- Seals a connector box to the flat top of a motor frame, against coolant spray (IP65).
- Datum: centre of the box's foot, x along the motor. The foot is 87 x 60 mm with 4 mm corners.
- The box is open below: x -23.9 to 26.5 mm, y ±20.25 mm, 2 mm corners. Leads, a rubber bush and an earth lug fill that opening.
- Four screws at x ±37.5, y ±24.5 mm pass through metal bosses 8 mm across. These stand on the frame and hold the foot 1 mm off it. They also earth the box, so they must meet bare metal.
- Frame and box are aluminium, warm in service.
- 3000 a year; the box may be opened for service.

The bosses fix the gap at 1 mm, so the seal has to be soft enough to fill it without lifting them. Closed-cell nitrile foam, 1.5 mm thick, is squeezed by a third. It resists oil and follows small unevenness. A steel-rule die cuts it in one stroke.

Outline and opening follow the foot and the mouth of the box. The corners are where a choice remains. Holes around the bosses would leave thin strips outside them that tear and seal nothing. Each corner is instead cut away in a square, 0.3 mm clear of the boss, with a 4 mm radius inside. The bosses meet bare metal, and the screws lie outside the sealed area, so their holes need no sealing by the foam.

The narrowest band left is 8 mm wide, at the front end between opening and cut corners. The sides keep 9.75 mm.

The part in build123d (millimetres):

```python
"""Box gasket."""

from build123d import *

FOAM = 1.5
DIE_WALL = 2.5
BOX_L = 58
BOX_W = 45.5
FOOT_L = 87
FOOT_W = 60
FOOT_R = 4
FOOT_SCREWS = (75, 49)
FOOT_STOP_D = 8  # bare bosses that take the screws' force and earth the box
BOX_END_WALL = 4.5
BOX_FACE = -BOX_L / 2 + 0.6  # where the receptacle's gasket lies
BOX_ROOM = (BOX_FACE + BOX_END_WALL, BOX_L / 2 - DIE_WALL, BOX_W - 2 * DIE_WALL)  # from, to, width

start, end, width = BOX_ROOM
with BuildPart() as gasket:
    with BuildSketch():
        RectangleRounded(FOOT_L, FOOT_W, FOOT_R)
        with Locations(((start + end) / 2, 0)):
            RectangleRounded(end - start, width, 2, mode=Mode.SUBTRACT)
        with GridLocations(FOOT_SCREWS[0] + FOOT_STOP_D + 1, FOOT_SCREWS[1] + FOOT_STOP_D + 1, 2, 2):
            RectangleRounded(2 * FOOT_STOP_D + 1.6, 2 * FOOT_STOP_D + 1.6, FOOT_R, mode=Mode.SUBTRACT)
    extrude(amount=FOAM)

result = gasket.part
```
